This part closes the front of a cryogenic rotation stage and carries its angle sensor. Take the housing's front face and the rotation axis as datum, y up.

The titanium housing is 23 mm wide and 30 mm high, with M1.6 threads at x ±9, y ±12.5. No pins locate the two, yet the sensor must run true to the axis. The sensor is a ceramic ring, 24 mm across and 0.5 mm thick, whose front must lie 1.5 mm ahead of the datum. Its three wires come from behind at x -2, 0 and 2, y 11, in insulating sleeves of 1.5 mm outside diameter.

A boss 9 mm across turns in the middle. It is in two halves, and each is moved 0.9 mm outward while it is fitted. Wires lie directly behind the part. It sees 4 K, vacuum and 30 T; 300 are needed a year.

With no pins, the screws have to centre the plate, so its four holes are countersunk at 90 degrees to 3.4 mm. Titanium grade 2 matches the housing when cold, and the plate is milled from stock.

It is 1.5 mm thick. A recess 0.5 mm deep sets the ring flush and leaves a 1 mm floor. At 24.1 mm the recess is wider than the plate and breaks through both sides. Left round, it would end in walls that run out to nothing, so a 10 mm high mouth on each side cuts those away, and the wall starts at about 0.5 mm.

The centre hole is 11 mm: the opened boss measures 9 + 2 x 0.9 = 10.8 mm. Three 1.55 mm holes take the sleeves with 0.05 mm for glue. The front edges are broken by 0.2 mm. The rear ones stay sharp, all but the centre hole's: wires lie directly behind it, and a sharp edge could cut their insulation, so it is broken by 0.2 mm too.

The model, in CadQuery:

```python
"""Front plate. The origin is on the rotation axis, in the plate's front face, 1.5 mm ahead of the housing's; z points forward."""

import cadquery as cq

WIDTH, HEIGHT, EDGE = 23, 30, 0.2
M16_CLEAR = 1.7
PLATE_T, RECESS_D, RECESS_MOUTH = 1.5, 24.1, 10
SCREW_DX, SCREW_DY, SINK_D = 18, 25, 3.4
CENTRE_D = 11                               # passes the boss with its halves held open
RING_T = 0.5
PAD_PITCH = 2
PAD_HOLE_Y = 11
SLEEVE_D = 1.5
GLUE_PLAY = 0.05
CORNERS = [(x * SCREW_DX / 2, y * SCREW_DY / 2) for x, y in ((-1, 1), (1, 1), (1, -1), (-1, -1))]
PAD_HOLES = [(i * PAD_PITCH, PAD_HOLE_Y) for i in (-1, 0, 1)]


recess = (
    cq.Workplane("XY")
    .circle(RECESS_D / 2)
    .extrude(-RING_T)
    .union(cq.Workplane("XY").rect(RECESS_D, RECESS_MOUTH).extrude(-RING_T))
)

plate = (
    cq.Workplane("XY")
    .rect(WIDTH, HEIGHT)
    .extrude(-PLATE_T)
    .edges("|Z")
    .chamfer(EDGE)
    .faces(">Z")
    .edges()
    .chamfer(EDGE)
    .cut(recess)
    .copyWorkplane(cq.Workplane("XY"))
    .pushPoints([(0, 0)])
    .hole(CENTRE_D)
    .faces("<Z")
    .edges("%CIRCLE")                       # the centre hole's rear edge, with wires directly behind it
    .chamfer(EDGE)
    .pushPoints(PAD_HOLES)
    .hole(SLEEVE_D + GLUE_PLAY)
    .pushPoints(CORNERS)
    .cskHole(M16_CLEAR, SINK_D, 90)
)

result = plate
```
